This part joins a cable to a plug-in contact at 20 A. Measure from its underside and from the clamp screw's axis.

The cable, 2 to 10 mm² copper, enters from the outboard end with its axis 8 mm up. A 1/4 BSF clamp screw comes down from the top at 2.26 N m, through a 5 mm pad. An M3 screw from below, 4 mm outboard, holds the part down and enters it by 4.4 mm.

Two contact legs, 8 mm wide and centred 3 mm outboard, slide down from above onto the two sides, which must be 11 mm apart. They come to rest touching 12.5 mm up, with about 30 N each, and should wipe the surface on the way. The inner end sits in a moulded channel 11.5 mm wide.

There is room for 5 mm inboard, 8 mm outboard and 22 mm of height. We need 200,000 a year.

The sides are sliding contact faces, so I take them straight from drawn brass bar, 11 x 19 mm with 1.5 mm corner radii. C360 saws, drills and taps quickly. Each piece is cut 12.5 mm long, which covers the full width of the legs, and is then tinned.

The corner radii lead the legs in. The flat side starts at 17.5 mm and the legs rest at 12.5 mm, so they wipe 5 mm.

A 5.8 mm tunnel takes a stranded 10 mm² conductor. Below it are 5.1 mm of brass, enough for the M3 screw to stop 0.7 mm short of the cable. That screw's hole is 4 mm from the clamp's axis, so the pad presses over solid metal. The BSF hole is tapped from the top down to the tunnel's axis. The clamp force stays within the block.

The model, in FreeCAD:

```python
"""Terminal block. Built about the clamp screw's axis."""

import FreeCAD as App
import Part
from FreeCAD import Vector

CLAMP_X = 26.4
FIXING_X = 30.4
CABLE_Z = 16
WELL_Z = 7.4
M3_D = 3
BLOCK_L, BLOCK_W, BLOCK_H, BLOCK_R, BLOCK_TAIL, TUNNEL_D = 12.5, 11, 19, 1.5, 4.7, 5.8
BSF_D = 6.35
BSF_DEPTH = 11
STIRRUP_T = 0.6
BLOCK_Z = WELL_Z + STIRRUP_T
TUNNEL_Z = CABLE_Z - BLOCK_Z

block = Part.makeBox(BLOCK_L, BLOCK_W, BLOCK_H, Vector(-BLOCK_TAIL, -BLOCK_W / 2, 0))
long_edges = [e for e in block.Edges if abs(e.BoundBox.XLength - BLOCK_L) < 0.01]
block = block.makeFillet(BLOCK_R, long_edges)

tunnel = Part.makeCylinder(
    TUNNEL_D / 2, BLOCK_L, Vector(-BLOCK_TAIL, 0, TUNNEL_Z), Vector(1, 0, 0)
)
block = block.cut(tunnel)

# 1/4 BSF from the top, M3 from the underside
bsf_hole = Part.makeCylinder(BSF_D / 2, BSF_DEPTH, Vector(0, 0, BLOCK_H - BSF_DEPTH))
m3_hole = Part.makeCylinder(M3_D / 2, TUNNEL_Z, Vector(FIXING_X - CLAMP_X, 0, 0))
block = block.cut(bsf_hole).cut(m3_hole)

result = block.removeSplitter()
Part.show(result)
```
